- Joins the ends of two neighbouring rows of R14 cells in the battery box of a portable radio. 100,000 a year.
- Datum: the outer face of the box's roof, and the plane of the cells' ends when the cells are 50 mm long.
- Cell axes: 26.4 mm apart, 15.3 mm below the roof's outer face.
- Short cells can slide, so an end may stand anywhere from 0.3 mm outside the datum plane to 3.1 mm inside it. The circuit must stay closed throughout.
- Force on each cell: at least 3 N with the end 1.4 mm inside.
- Roof: 2 mm thick, with a slot for each row, 11 mm wide, from 1 to 5 mm outside the plane. The box's end wall stands 5.5 mm outside.
- Above the roof: 2.8 mm of height. A wall stands 23 mm to one side of the midline between the rows.
- Current up to 0.7 A. Cells are pushed in by hand from below.

The contact has to follow a cell end through more than 3 mm and still press, so it must be soft and springy. I blank it from 0.4 mm phosphor bronze, nickel plated, and form two 10 mm fingers on one foot.

The foot, 9 × 40.4 mm, lies on the roof and is riveted through two holes between the fingers. It stays clear of the wall at 23 mm.

Each finger hangs 15 mm down to the cell's axis. Held at its root, it would give about 5 N/mm. A 5 mm neck between foot and bend springs with it and brings this down to roughly 2 N/mm. Free, the finger is bent about 14° further than it sits with cells in, which gives 3.4 mm of follow. With the end 1.4 mm inside, that leaves 2 mm, or about 4 N, to be tested.

The last 5.6 mm turn outward by 62°, so that a cell pushed in from below slides past the tip instead of catching it.

The model, in OpenSCAD:

```openscad
/*
Bridge contact, drawn as it sits with 50 mm cells in.

Free, its first bend is about 116°, not the 102° drawn here: form it to that.
The roof's outer face is at z = 0 and the plane of the cells' ends at x = 11.8, with +x pointing out of the box.
*/

$fn = 96;
eps = 0.01;

RIVET_HOLE = 2.2;
RIVET_EDGE = 4;
CELL_PITCH = 26.4;
CONTACT_T = 0.4;
CONTACT_R = 0.8;
FINGER_W = 10;
FOOT_L = 9;
LEAN = 12;
CONTACT_RIVET = 7;
CONTACT_LEGS = [[FOOT_L + 5, -90 - LEAN], [14.2, 62], [5.6, 0]]; // foot with a springy neck, finger, lead-in

fingers = 2;

function polar(r, angle, about = [0, 0]) = about + r * [cos(angle), sin(angle)];

// Line at height h above the underside of a bent strip, from the end of leg i on
function strip_line(legs, t, r, h, i = 0, spot = [0, 0], way = 0) =
    let (
        bend = legs[i][1],
        end = polar(legs[i][0], way, spot),
        flat_end = polar(h, way + 90, end)
    )
    i == len(legs) - 1 ? [flat_end] :
    let (
        toward = bend > 0 ? 90 : -90,
        radius = bend > 0 ? r + t : r,
        line_radius = bend > 0 ? radius - h : radius + h,
        centre = polar(radius, way + toward, end),
        steps = ceil($fn * abs(bend) / 360)
    )
    concat(
        [flat_end],
        [for (k = [1 : steps]) polar(line_radius, way - toward + bend * k / steps, centre)],
        strip_line(legs, t, r, h, i + 1, polar(radius, way - toward + bend, centre), way + bend)
    );

// Side view of a bent strip that starts at the origin along +x; legs are [flat length, bend after it].
module strip(legs, t, r) {
    top = strip_line(legs, t, r, t);
    // out along the underside, across the end, and back along the top
    polygon(concat(
        [[0, 0]],
        strip_line(legs, t, r, 0),
        [for (i = [len(top) - 1 : -1 : 0]) top[i]],
        [[0, t]]
    ));
}

function contact_rivets(fingers) =
    [for (side = [-1, 1]) [FOOT_L / 2, side * abs((fingers - 1) * CELL_PITCH / 2 - CONTACT_RIVET)]];

function contact_half_width(fingers) =
    max(contact_rivets(fingers)[1][1] + RIVET_EDGE, (fingers - 1) * CELL_PITCH / 2 + FINGER_W / 2 + 2);

module finger() {
    rotate([90, 0, 0])
        linear_extrude(FINGER_W, center = true)
            strip(CONTACT_LEGS, CONTACT_T, CONTACT_R);
}

module contact(fingers) {
    half_width = contact_half_width(fingers);

    linear_extrude(CONTACT_T)
        offset(r = 1) offset(delta = -1)
            translate([0, -half_width])
                square([FOOT_L, 2 * half_width]);

    for (k = [0 : fingers - 1])
        translate([0, (k - (fingers - 1) / 2) * CELL_PITCH, 0])
            finger();
}

module rivet_holes(fingers) {
    for (spot = contact_rivets(fingers))
        translate([spot[0], spot[1], -eps])
            cylinder(d = RIVET_HOLE, h = CONTACT_T + 2 * eps);
}

difference() {
    contact(fingers);
    rivet_holes(fingers);
}
```
